This panel closes the top of an underwater vehicle's forward bay and carries its mast. One a year. Origin on the centreline, midway along the bay, y aft.

The opening in the aluminium frame is 320 x 950. Ledges lie 6 mm under the outside, with M6 threads at (±100, ±457). Foam blocks have pads, level with the ledges' tops, with M6 threads at (±130, 0) and (±130, 336).

What mounts on the panel:

- two cups, 83.8 across, sunk at (±92, -400)
- an acoustic modem on an M12 stud at (0, 49)
- a fairing 203 across, from y -343 to 335
- a mast: M6 screws at (±24, 325) and (±24, 430), a cable at (0, 385) that needs 30 mm, and a drain of 11 mm at (0, 295)

The hull floods: 610 bar on both sides, at 2 °C. On deck the panel reaches 50 °C in the sun. It comes off for service and should show up well at sea.

The ledges leave 6 mm, so the panel is 6 mm sheet. ASA keeps its yellow in the sun, doesn't corrode and is light. For one flat panel, a laser cuts outline and holes in one go.

The trouble is movement. At depth the plastic shrinks 0.65% against the aluminium, about 6 mm over the length, and on a hot deck it grows up to 0.2%. The panel is 316 x 946, which leaves 2 mm all round; growth takes less than 1 mm at each end.

Its eight screws stand in slots 6.6 wide that all point at the panel's middle. The corner screws are 468 from there, and 468 x 0.85% = 4.0 mm, so their slots are 4 mm longer than a plain hole. Since all slots aim at one point, they also keep the panel centred.

Cups, modem, mast, cable and drain have plain round holes, because they move with the panel.

CAD program (CadQuery, mm):

```python
"""Bow top cover."""

import math
import cadquery as cq

SKIN, SEAM = 6, 2
SHRINK, SWELL = 0.0065, 0.002  # of the covers against the frame: at 610 bar and 2 C, and on deck at 50 C
BOW, MIDDLE = 665, 1685
BAND_W = 70
COVER_END = BAND_W / 2 + SEAM
RAIL_X = 160
WELLS = [(92, 775), (-92, 775)]
WELL_D = 84
BULKHEAD_T = 12
LEDGE_SCREW = 53
MAST_Y = 1560
MAST_DRAIN = (0, MAST_Y - 90)
MAST_UNITS = {"Radio unit": -60, "Beacon unit": 45}  # y of the screws that hold it
FOAM_PAD_X = 130
BLOCK_YS = [BOW + BULKHEAD_T / 2 + (MIDDLE - BOW - BULKHEAD_T) * (k + 0.5) / 3 for k in range(3)]
SPINE_YS = BLOCK_YS[1:]
SPINE_HOLE = 49
CLEARANCE = {6: 6.6, 12: 13.5}
STATION_X = 100

END_YS = (BOW + LEDGE_SCREW, MIDDLE - LEDGE_SCREW)
BOW_TOP_SCREWS = [(x, y) for y in END_YS for x in (STATION_X, -STATION_X)]
BOW_TOP_SCREWS += [(x, y) for y in SPINE_YS for x in (FOAM_PAD_X, -FOAM_PAD_X)]
MAST_SCREWS = [(x, MAST_Y + y) for y in MAST_UNITS.values() for x in (-24, 24)]
MODEM_PORT = (0, BLOCK_YS[1] + SPINE_HOLE)

FIRST, LAST = BOW + COVER_END, MIDDLE - COVER_END
COVER_Y = (FIRST + LAST) / 2


def on_cover(places):
    """Places along the hull, measured from the middle of the cover."""
    return [(x, y - COVER_Y) for x, y in places]


def slotted(x, y):
    """A slot that points at the still point in the middle of the cover, as long as the screw drifts in it."""
    travel = math.ceil(math.hypot(x, y) * (SHRINK + SWELL))
    middle = 1 + (SHRINK - SWELL) / 2
    oblong = (
        cq.Sketch()
        .rect(CLEARANCE[6] + travel, CLEARANCE[6])
        .vertices()
        .fillet(CLEARANCE[6] / 2 - 0.1)
    )
    plane = cq.Plane(origin=(x * middle, y * middle, -1), xDir=(x, y, 0), normal=(0, 0, 1))
    return cq.Workplane(plane).placeSketch(oblong).extrude(SKIN + 2)


cover = (
    cq.Workplane("XY")
    .box(2 * (RAIL_X - SEAM), LAST - FIRST, SKIN, centered=(True, True, False))
    .faces(">Z")
    .workplane()
    .pushPoints(on_cover(WELLS))
    .hole(WELL_D)
    .pushPoints(on_cover(MAST_SCREWS))
    .hole(CLEARANCE[6])
    .pushPoints(on_cover([(0, MAST_Y)]))
    .hole(30)
    .pushPoints(on_cover([MAST_DRAIN]))
    .hole(11)
    .pushPoints(on_cover([MODEM_PORT]))
    .hole(CLEARANCE[12])
)

# Slots that all point at the still point, and so locate the cover.
for x, y in on_cover(BOW_TOP_SCREWS):
    cover = cover.cut(slotted(x, y))

result = cover
```
